A tailstock supports the far end of work on a milling table. This part stands on the table and carries a steel block that holds the centre. Datum: the sole, at the middle of the foot.

- Table: 16 mm T-slot, M14 bolts with 28 mm washers. Two tenons, 15.98 mm wide and 8 mm high, stand 4 mm below the sole, each on an M5 screw 32 mm from the middle.
- The block is 32 mm wide and must be gripped on both sides.
- Two M10 × 80 bolts cross the block 15 mm each side of the middle. They are 67 mm up when the centre is at 100 mm.
- The centre must adjust from 80 to 108 mm. The block's underside is 42 mm below the centre.
- The block's nose and feed screw overhang at the ends.
- Loads at the centre are 500 N along the slot or 500 N sideways.
- The foot may be at most 200 mm along the slot and 110 mm across.
- Chips and coolant; 1,500 a year.

The block needs a grip on both sides and free ends, so the base is an open fork on a foot. At 1,500 a year a pattern pays, and I cast it in GJL-300 with 2° of draft on the foot, then machine and paint it.

The fork is 32.03 mm wide, so the bolts close it by only 0.03 mm. Its floor is 37 mm up, 1 mm below the block at its lowest. Upright slots, 10.2 mm wide, give the bolts 28 mm of height. Being upright, they also back the bolts against the push along the table.

Each cheek is 14 mm thick. With 500 N sideways at 108 mm, the section through the slots' lower ends sees about 500 × 61 / 2730 = 11 MPa from tipping; the overhanging nose adds some twist. The cheeks are milled outside to 60 mm across, for flat washer seats.

The foot is 130 × 92 × 16 mm. Open slots 16 mm wide take the table bolts, with 30 mm seats milled 2 mm into the top. A keyway 16 mm wide and 4 mm deep holds the tenons.

The part in CadQuery (millimetres):

```python
"""Tail base."""

import cadquery as cq

CENTRE = 100
PLAY = 0.03
SLOT, KEYWAY_DEEP = 16, 4  # for table bolts and tenons of a 16 T-slot
TAIL_FOOT = (92, 130, 16)
TAIL_TOP = 95
TAIL_SLOT_Y = 54
PEDESTAL = [(76, 76, TAIL_FOOT[2]), (66, 60, 52), (63, 57, TAIL_TOP)]
TAIL_TENON_YS = (-32, 32)
TENON_D, TENON_PITCH, TENON_DEPTH = 5, 0.8, 8.5
FORK, FORK_FLOOR, CHEEK_X, CHEEK_Z = 32, 37, 30, 36.5
TAIL_BOLT_Y, TAIL_BOLT_Z, TAIL_LIFT = 15, 67, (-20, 8)  # slots for heights of 80 to 108
UP = (True, True, False)


def rounded(x, y, radius, z):
    return cq.Sketch().rect(x, y).vertices().fillet(radius).moved(cq.Location((0, 0, z)))


def make_tail_casting(under=0, over=0):
    """With the stock that is cut from its sole and its top."""
    width, length, height = TAIL_FOOT
    foot = (
        cq.Workplane("XY", origin=(0, 0, -under))
        .placeSketch(rounded(width, length, 6, 0))
        .extrude(height + under, taper=2)
        .faces(">Z")
        .edges()
        .fillet(2)
    )
    pedestal = (
        cq.Workplane("XY")
        .placeSketch(*[rounded(x, y, 3, z + over * (z == TAIL_TOP)) for x, y, z in PEDESTAL])
        .loft(ruled=True)
    )
    x, y, z = PEDESTAL[0]
    root = cq.selectors.BoxSelector(
        (-x / 2 - 1, -y / 2 - 1, z - 1), (x / 2 + 1, y / 2 + 1, z + 1), boundingbox=True
    )
    return foot.union(pedestal).edges(root).fillet(3)


TAIL_SLOT_W, TAIL_SPOT, TAIL_SEAT = 10.2, 30, 14  # the seats take M14 washers

width, length, height = TAIL_FOOT
base = make_tail_casting()

# fork and the outsides of its cheeks
base = base.cut(
    cq.Workplane("XY", origin=(0, 0, FORK_FLOOR)).box(FORK + PLAY, length, CENTRE, centered=UP)
)
base = base.cut(
    cq.Workplane("XY", origin=(0, 0, CHEEK_Z))
    .pushPoints([(s * (CHEEK_X + FORK / 2), 0) for s in (-1, 1)])
    .box(FORK, length, CENTRE, centered=UP)
)

# upright slots through the cheeks
low, high = TAIL_LIFT
base = base.cut(
    cq.Workplane("YZ")
    .pushPoints([(s * TAIL_BOLT_Y, TAIL_BOLT_Z + (low + high) / 2) for s in (-1, 1)])
    .slot2D(high - low + TAIL_SLOT_W, TAIL_SLOT_W, 90)
    .extrude(width, both=True)
)

# open slots in the foot, and their seats
for floor, wide in ((0, SLOT), (TAIL_SEAT, TAIL_SPOT)):
    base = base.cut(
        cq.Workplane("XY", origin=(0, 0, floor))
        .pushPoints([(0, s * length / 2) for s in (-1, 1)])
        .slot2D(length - 2 * TAIL_SLOT_Y + wide, wide, 90)
        .extrude(height + 1)
    )

# keyway and the tapped holes for its tenons
base = base.cut(cq.Workplane("XY").box(SLOT, length, KEYWAY_DEEP, centered=UP))
for d, depth in (
    (TENON_D, TENON_DEPTH),
    (TENON_D - TENON_PITCH, TENON_DEPTH + 2 * TENON_PITCH),
):
    base = base.cut(
        cq.Workplane("XY", origin=(0, 0, KEYWAY_DEEP))
        .pushPoints([(0, y) for y in TAIL_TENON_YS])
        .circle(d / 2)
        .extrude(depth)
    )

result = base
```
